- Holds two gearmotors down in the tail of a small fighting robot and covers their open gears.
- Datum: wheel axis for x (rearward), robot's middle for y, gearmotor tops for z.
- Each gearmotor is 12 mm wide. Its gearbox lies from y = 32.3 to 41.3, its motor can from 17.3 to 32.3, on both sides. Can heights vary slightly.
- Bosses level with z = 0 at x = ±8.4, y = ±36.5, with 1.7 mm pilot holes for M2 screws.
- Bay walls end at z = 1.6; at y = ±36.5 the rear wall has a notch 6 mm wide, down to z = 0. Outer faces: y = ±42.3; x = 7.2, or 11.4 beyond y = ±31.5. Another cover ends at x = −11.4.
- Each shaft leaves through a slot 4.2 mm wide, open at the top, in a 1 mm side wall; the 3.9 mm shaft boss is centred at z = −5.
- In a landing each gearbox pushes up with about 50 N.
- 5 a year.

One ABS cover does both jobs. It is printed face down, so its bars and ribs point up and need no support.

Over each gearbox runs a bar 5.5 mm wide and 2.4 mm deep, which bears on it directly between two countersunk M2 screws. With 50 N spread over the 12 mm gearbox and 16.8 mm between screws, it sees 135 N mm on 5.3 mm³: 26 MPa, which ABS holds.

Can heights vary, so the clamp does not touch the cans. A raised land over each leaves 1.4 mm for a 2 mm foam pad, which presses the can down.

The rest is a 0.8 mm plate lying on the bay's walls, with two 0.9 mm ribs running across the robot. At each end a tongue, 3.9 mm wide, drops into the shaft's slot. It closes the slot, stops 0.25 mm above the shaft boss and locates the clamp.

The model, in CadQuery:

```python
"""Motor clamp, the way up it is fitted; z = 0 is its outer face, 2.4 mm above the gearmotor tops."""

import cadquery as cq

WHEEL_X = 110
WHEEL_D = 26
WHEEL_Z = WHEEL_D / 2
TAIL_Z = 20.4
WALL = 1
COVER = 0.8
RIB = 0.9
GAP = 0.25
TAIL_Y, TAIL_X, LID_END = 42.3, 121.4, 98.6
BACK_X, CORNER_Y = 117.2, 31.5  # the tail ends close behind the motors; only its corners reach back, for the clamp's screws
M2_CLEAR = 2.2
M2_SINK = 4.5
N20_H = 10
N20_BOX = 9
N20_CAN = 15
N20_BOSS = 3.9
N20_Y = TAIL_Y - WALL
N20_BACK = N20_Y - N20_BOX - N20_CAN
CLAMP_Y = 36.5
CLAMP_PITCH = 16.8
CLAMP_W = 5.5
CLAMP_Z = WHEEL_Z + N20_H / 2
PAD_FITTED = 1.4
MOTOR_PAD = (6, 11)
MOTOR_PAD_Y = N20_BACK + N20_CAN / 2


def block(x0, x1, y0, y1, z0, z1):
    return cq.Workplane("XY", origin=(x0, y0, z0)).box(x1 - x0, y1 - y0, z1 - z0, centered=False)


depth, front, rear = TAIL_Z - CLAMP_Z, LID_END + GAP - WHEEL_X, TAIL_X - WHEEL_X
part = block(front, BACK_X - WHEEL_X, 0, TAIL_Y, -COVER, 0).union(
    block(front, rear, CORNER_Y, TAIL_Y, -COVER, 0)
)
ribs = (
    cq.Workplane("XY")
    .pushPoints([(-CLAMP_PITCH / 2, CLAMP_Y / 2), (MOTOR_PAD[0] / 2 + RIB / 2 + RIB / 2, CLAMP_Y / 2)])
    .rect(RIB, CLAMP_Y)
    .extrude(-(depth - GAP))
)
part = part.union(ribs).union(
    block(front, rear, CLAMP_Y - CLAMP_W / 2, CLAMP_Y + CLAMP_W / 2, -depth, 0)
)
part = (
    part.copyWorkplane(cq.Workplane("XY", origin=(0, CLAMP_Y, 0)))
    .rarray(CLAMP_PITCH, 1, 2, 1)
    .cskHole(M2_CLEAR, M2_SINK, 90)
)
# The land of the foam pad that presses the gearmotor into its cradle
land = (
    cq.Workplane("XY", origin=(0, MOTOR_PAD_Y, 0))
    .rect(*MOTOR_PAD)
    .extrude(-(depth - PAD_FITTED))
)
# The tongue closes the shaft's slot and locates the clamp
tongue = (
    cq.Workplane("XY", origin=(0, TAIL_Y - WALL / 2 + 0.05, 0))
    .rect(N20_BOSS, WALL - 0.1)
    .extrude(-(TAIL_Z - WHEEL_Z - N20_BOSS / 2 - GAP))
)
part = part.union(land).union(tongue).mirror("XZ", (0, 0, 0), union=True)

result = part
```
